In our planetary gearbox three planet pins are pressed into a carrier. Their free ends need support from a removable cheek, one per gearbox, 400 a year.

Measure from the face where the cheek meets the carrier's posts.
- Pins: 16 mm, at radius 33.75, at 90, 210 and 330 degrees, their seats in the carrier placed to 0.02 mm. They stand out 3.7 mm and must not be able to work loose endwise. Each loads the cheek with about 290 N at peak.
- Posts: tapped M6 on a 72 mm circle, at 30, 150 and 270 degrees. Carrier diameter 90 mm.
- Planets' thrust washers bear on the same face.
- A fixed wall stands 6.7 mm away on the other side; nothing may touch it at 600 rpm.
- The sun gear, 30 mm over its teeth, enters through the middle at assembly, blind. It needs guiding.

Any cheek must fit any carrier. It runs in grease.

The wall at 6.7 mm sets the thickness: 6 mm leaves 0.7 mm to run in. Screw heads must vanish in that, so they are countersunk. The outside matches the carrier's 90 mm.

Each pin gets a blind seat, 4 mm deep. A 12 mm hole goes on through its floor, which leaves a 2 mm shoulder that shuts the pin in. The seats are 16.05 mm, a little play, because the pins locate the cheek as well as load it. The load is small, about 6 N/mm² on the seat. What matters is position, so all three are bored in one set-up to 0.02 mm. The pins may be out of place by as much again, and the two zones together need 0.04 mm of play. Seats of 16.02 mm would give half of that, and some cheeks wouldn't go onto some carriers. At 16.05 mm, within 0.009 mm either way, the smallest leaves 0.041 mm. This counts on the pins keeping to their 0.02 mm at their free ends, not only in the carrier's seats, which is asked of the carrier's designer. The cheek can sit about 0.03 mm off centre, which the gap round the sun allows.

The centre bore is 30.4 mm, 0.2 mm a side round the sun's tips, and chamfered by 1 mm. It steers the sun into the planets.

42CrMo4, turned from bar, gives a firm face for the washers.

CAD program (FreeCAD, mm):

```python
"""Carrier cheek."""

import math
import FreeCAD as App
import Part
from FreeCAD import Vector

LEAD = 0.5  # lead-in chamfer
CLEAR = {3: 3.4, 4: 4.5, 5: 5.5, 6: 6.6, 8: 9}  # ISO 273 medium
MODULE = 1.5
SUN_TEETH, PLANET_TEETH, PLANETS = 18, 27, 3
ORBIT_R = MODULE * (SUN_TEETH + PLANET_TEETH) / 2
PLANET_ANGLES = [90 + k * 360 / PLANETS for k in range(PLANETS)]
NEEDLE = (16, 22, 16)  # HK1616
CHEEK_DEEP = 4
PIN_VENT_D = 12
PIN_PLAY = 0.05  # covers two position zones of 0.02, the seats' and the pins'; seats within 0.009 either way
CARRIER_D = 90
CHEEK_T = 6
CHEEK_SIZE = 6
CHEEK_CIRCLE = 72
CHEEK_SINK_D = 13.8
CHEEK_BORE = 30.4  # it guides the sun by its tips into the planets


def polar(radius, angle):
    return radius * math.cos(math.radians(angle)), radius * math.sin(math.radians(angle))


PIN_HOLES = [polar(ORBIT_R, a) for a in PLANET_ANGLES]
CHEEK_HOLES = [polar(CHEEK_CIRCLE / 2, a + 180 / PLANETS) for a in PLANET_ANGLES]


def circles(shape, diameter):
    return [e for e in shape.Edges
            if isinstance(e.Curve, Part.Circle) and abs(e.Curve.Radius - diameter / 2) < 1e-6]


def ring(bore, outside, width, inner_edge, outer_edge):
    blank = Part.makeCylinder(outside / 2, width).cut(Part.makeCylinder(bore / 2, width))
    blank = blank.makeChamfer(inner_edge, circles(blank, bore))
    return blank.makeChamfer(outer_edge, circles(blank, outside))


CHEEK_BLANK = (CHEEK_BORE, CARRIER_D, CHEEK_T, 1, LEAD)

cheek = ring(*CHEEK_BLANK)
for x, y in PIN_HOLES:
    cheek = cheek.cut(Part.makeCylinder((NEEDLE[0] + PIN_PLAY) / 2, CHEEK_DEEP, Vector(x, y, 0)))
    cheek = cheek.cut(Part.makeCylinder(PIN_VENT_D / 2, CHEEK_T, Vector(x, y, 0)))

hole_r, sink_r = CLEAR[CHEEK_SIZE] / 2, CHEEK_SINK_D / 2
sink_deep = sink_r - hole_r  # 90 degree countersink
for x, y in CHEEK_HOLES:
    cheek = cheek.cut(Part.makeCylinder(hole_r, CHEEK_T, Vector(x, y, 0)))
    cheek = cheek.cut(Part.makeCone(hole_r, sink_r, sink_deep, Vector(x, y, CHEEK_T - sink_deep)))

result = cheek
Part.show(result)
```
